When a loaded cabinet shelf is pulled right out, four of these soften the stop, each taking about 0.8 J with no more than some 250 N. Each rides on the tail of a ball retainer, a strip 9 mm wide and 1.7 mm thick that ends in a 4 mm disc, centred 3 mm behind the tail on a neck 2.4 mm wide. A steel lug lands on the buffer's far end, 19.3 mm behind the retainer's tail. On its way it runs between two rails, whose raceways face each other 3.5 mm apart and leave only 2.3 mm beside them; there is grease, and 40,000 are needed a year.

The blow needs a few millimetres of give in a very thin space, so I use solid polyurethane, injection moulded, and the whole length of 19.3 mm. At a mean force of half the peak, 0.8 J needs about 6.4 mm. The retainer's hard disc reaches 5 mm into the buffer, so most of this must come from the 14.3 mm behind it, which are squeezed by up to 45%; a test must confirm this.

The body continues the retainer's strip, 9 by 1.7 mm, and passes the gap between the rails. Alone it would fold sideways when squeezed. A round bead, 3.2 mm across, therefore runs along its last 12.3 mm and fills the raceways, which guide it.

The front end has a socket shaped to the disc and neck. The buffer buttons on by hand and needs no other fastening. The bead starts behind the socket, at 7 mm.

CAD program (CadQuery, mm):

```python
"""Buffer. It rides on the retainer's tail, and takes the blow of pulling the tray out"""

import cadquery as cq

STRIP = 1.2
MIDDLE_T = 1.5
STAGE = 300  # travel of each of the two stages
MIDDLE_L = 588
LUG_H = 9
ROW_L = 266
RETAINER_W = LUG_H
RETAINER_T = 1.7
PAD_D = 3.2
KNOB_X, KNOB_D, KNOB_NECK = 3, 4, 2.4  # at the retainer's tail, for its buffer
BUFFER_L = MIDDLE_L - STAGE - STRIP - ROW_L - MIDDLE_T  # right out, it fills the room to the middle rail's lug


def knob(x):
    """What buttons a buffer to its retainer, from x on."""
    neck = cq.Workplane("XY", origin=(x, 0, 0)).box(KNOB_X, KNOB_NECK, RETAINER_T, centered=(False, True, True))
    return (
        cq.Workplane("XY", origin=(x + KNOB_X, 0, 0))
        .circle(KNOB_D / 2)
        .extrude(RETAINER_T / 2, both=True)
        .union(neck)
    )


# a bead that fills the raceways
bead = (
    cq.Workplane("YZ", origin=(KNOB_X + KNOB_D, 0, 0))
    .circle(PAD_D / 2)
    .extrude(BUFFER_L - KNOB_X - KNOB_D)
)

buffer = (
    cq.Workplane("XY")
    .box(BUFFER_L, RETAINER_W, RETAINER_T, centered=(False, True, True))
    .union(bead)
    .cut(knob(0))
)

result = buffer
```
